- Job: one of four posts that hang an equipment deck, with a camera gimbal under it, below the shelf of a camera drone.
- Above: a 2 mm shelf. Below: a 1.5 mm deck. The facing surfaces are 41.5 mm apart.
- Each plate has a 3.4 mm hole on the post's axis. The four axes lie at ±70 mm across and ±52 mm fore and aft.
- Load: deck and gimbal weigh about 3.2 kg. A hard landing at 4.1 g pulls each post with 32 N.
- The deck comes off for service.
- Used outdoors in dry weather, on an aircraft, so grams count.
- 200 a year.

The post has to set a 41.5 mm gap and hold 32 N in tension, with a joint at each end that can be undone. A 3.4 mm hole suits an M3 screw, so I tap both ends M3.

Six-millimetre 6061-T6 bar leaves 1.5 mm of metal round the thread. That ring has an area of 21 mm², so the landing load puts only 1.5 MPa on it. The diameter is set by the thread and by a decent seat on the plates.

The threads are 7.5 mm deep, with 1 mm of pilot beyond for the tap. An M3 × 8 screw enters 6 mm through the shelf and 6.5 mm through the deck, so neither bottoms. The middle 24.5 mm stays solid.

Turning suits a plain round piece: the ends are faced to length and get 0.3 mm chamfers, so no burr holds the plates off square. Tumbling and anodising finish it.

CAD program (build123d, mm):

```python
"""Deck post."""

from build123d import *

LIGHT = 1.5
PITCH = {2: 0.4, 2.5: 0.45, 3: 0.5, 4: 0.7}
POST_D, POST_THREAD = 6, 7.5
SHELF_Z = 443
DECK_Z = 400
DECK_TOP_Z = DECK_Z + LIGHT
BELOW = (Align.CENTER, Align.CENTER, Align.MAX)
UP = (0, 0, 1)
DOWN = (0, 0, -1)


def facing(point, way, x_dir=None):
    """A place at the point whose z points that way."""
    return Location(Plane(origin=point, x_dir=x_dir, z_dir=way))


def tapped(places, d, depth):
    """Blind threads, each against the z of its place, with two pitches of pilot under them."""
    with Locations(*places):
        Cylinder(d / 2, depth, align=BELOW, mode=Mode.SUBTRACT)
        Cylinder((d - PITCH[d]) / 2, depth + 2 * PITCH[d], align=BELOW, mode=Mode.SUBTRACT)


def half_section(points):
    """The (radius, z) outline of a turned piece."""
    with BuildSketch(Plane.XZ, mode=Mode.PRIVATE) as section:
        Polygon(*points, align=None)
    return section.sketch


def post_section(length):
    r = POST_D / 2
    return [(0, 0), (r - 0.3, 0), (r, 0.3), (r, length - 0.3), (r - 0.3, length), (0, length)]


length = SHELF_Z - DECK_TOP_Z

with BuildPart() as part:
    revolve(half_section(post_section(length)), Axis.Z)
    tapped([facing((0, 0, length), UP), facing((0, 0, 0), DOWN)], 3, POST_THREAD)

result = part.part
```
